On the sloping rear shoulder of a mobile robot, an emergency stop button must sit partly sunk, so that passing furniture doesn't catch it but a flat palm still strikes it home. The shoulder is a 3 mm ABS shell with a 56.2 mm hole. It curves from side to side: 30 mm to the left and right of the hole's centre, it lies about 0.7 mm below a flat plane that touches it at the centre. The button is a standard 22 mm type: it needs a 22.3 mm hole in a panel about 2 mm thick, its head is 32 mm across, its crown stands 26 mm above the panel, and it latches after 4.5 mm. Its crown should end 5 to 12 mm outside the shell's surface. Fingers must reach round the head to twist it free. Allow for a blow of 150 N; 1,000 are made a year.

The crown's height sets the depth. With the mounting face 16 mm below the shell's surface, the crown ends 10 mm outside it and 8.5 mm above the cup's 1.5 mm rim. That is well over the 4.5 mm of latching travel, so a flat palm can't be stopped by the rim.

I mould the cup in ABS, which bonds well to the shell. A flange 61 mm across covers the hole's edge and takes the blow from outside. It is flat and the shell is curved, so the cup needs a gap-filling adhesive, which fills up to 0.7 mm under the flange's left and right edges. The floor is 2 mm thick with the 22.3 mm hole.

Inside, the mouth is about 52 mm across, which leaves 10 mm round the head for fingers. The wall leans in to 44 mm at the floor, so the core draws easily. It stays about 2 mm thick; near the floor that is some 300 mm² of section, and 150 N gives 0.5 MPa. The floor bears far more, since it bends: it spans 8 mm from the button's 28 mm collar to the wall, so 150 N gives at most 150 × 8/(2π × 14) = 13.6 N mm per mm at the collar, and 6 × 13.6/2² = 20 MPa. ABS yields at about 40 MPa, so it holds. Mould parting lies under the flange.

The model, in FreeCAD:

```python
"""Stop cup. z points outward from the shoulder. The hole is the 22.3 of IEC 60947-5-1."""

import math

import FreeCAD as App
import Part
from FreeCAD import Vector

CUP_D = 56
CUP_DEPTH = 18


def profile(points):
    """A closed outline through (u, v) or (u, v, corner radius)."""
    corners = [Vector(p[0], 0, p[1]) for p in points]
    edges = []
    starts, ends = [], []
    for i, p in enumerate(points):
        corner = corners[i]
        start = end = corner
        if len(p) == 3:
            before = (corners[i - 1] - corner).normalize()
            after = (corners[(i + 1) % len(corners)] - corner).normalize()
            half = before.getAngle(after) / 2
            setback = p[2] / math.tan(half)
            middle = corner + (before + after).normalize() * (p[2] / math.sin(half) - p[2])
            start = corner + before * setback
            end = corner + after * setback
        if i > 0:
            edges.append(Part.LineSegment(ends[-1], start).toShape())
        if len(p) == 3:
            edges.append(Part.Arc(start, middle, end).toShape())
        starts.append(start)
        ends.append(end)
    edges.append(Part.LineSegment(ends[-1], starts[0]).toShape())
    return Part.Face(Part.Wire(edges))


def turned(points):
    """Revolves an outline of (radius, z) about z."""
    return profile(points).revolve(Vector(0, 0, 0), Vector(0, 0, 1), 360)


r, floor = CUP_D / 2, -CUP_DEPTH
result = turned([
    (r + 2.5, 0),
    (r + 2.45, 1.5, 0.7),
    (r - 2, 1.5, 1.2),
    (r - 2.2, -4),
    (r - 6, floor + 2, 2),
    (11.15, floor + 2),
    (11.15, floor),
    (r - 4.5, floor, 3),
    (r - 0.1, -4.3),
    (r, 0),
])
Part.show(result)
```
